Two of these hold a changing tray to a dresser from behind, so that the dresser's top needs no holes; that makes 40,000 a year. The rear faces of tray, top and back panel lie in one plane. Heights run from the top's upper surface: M4 threads in the tray's rear wall at 15 and 55 mm, and M4 threads in the dresser at 43 and 73 mm below, behind the 6 mm back panel. The top's edge, 18 mm thick, lies between. If a child pulls the tray forward with 133 N, each carries half. The dresser stands close to a wall, and the parts are removed with a screwdriver when the tray is no longer needed.

All the threads lie in one line on one plane, so a flat strip is enough and needs no bend. I stamp it from 3 mm DC01 steel, 40 mm wide and 152 mm long, and zinc-plate it. It stands only 3 mm off the back, plus the screw heads.

A forward pull presses the plate against the top's rear edge and bends it there. Taking 66.5 N midway between the tray's two screws, 38 mm above the edge's rounding, the moment is 2,530 N mm. The section modulus is 60 mm³, so the stress is 42 MPa, under a third of what this soft steel takes before it yields.

Four 4.5 mm holes clear the M4 screws and allow a little error between tray and case. Two screws on each side of the joint keep the plate from pivoting. The end holes are 12 mm from the ends, and the corners are rounded to 3 mm.

The model, in CadQuery:

```python
"""Tray plate. Lies flat; y runs upward, from the top's surface."""

import cadquery as cq

BOARD = 18
EDGE_R = 3
POST_H = 835
FRAME_Z = 80
MOULD_T = 13
TOP_Z = POST_H + MOULD_T
TRAY_Z = TOP_Z + BOARD
REAR_RAIL_H = 80
REAR_RAIL_Z = [FRAME_Z + REAR_RAIL_H / 2, TOP_Z - REAR_RAIL_H / 2]
REAR_ROWS = (-15, 15)
PLATE_W, PLATE_END, PLATE_ROWS, STEEL = 40, 12, (15, 55), 3  # two plates at the back hold the tray, and leave the top unmarked
PLATE_HOLE_Z = [REAR_RAIL_Z[1] + z - TRAY_Z for z in REAR_ROWS] + list(PLATE_ROWS)
CLEARANCE = 4.5

plate = (
    cq.Workplane("XY")
    .center(0, (PLATE_HOLE_Z[0] + PLATE_HOLE_Z[-1]) / 2)
    .rect(PLATE_W, PLATE_HOLE_Z[-1] - PLATE_HOLE_Z[0] + 2 * PLATE_END)
    .extrude(STEEL)
    .edges("|Z")
    .fillet(EDGE_R)
    .faces(">Z")
    .workplane(origin=(0, 0, 0))
    .pushPoints([(0, z) for z in PLATE_HOLE_Z])
    .hole(CLEARANCE)
)

result = plate
```
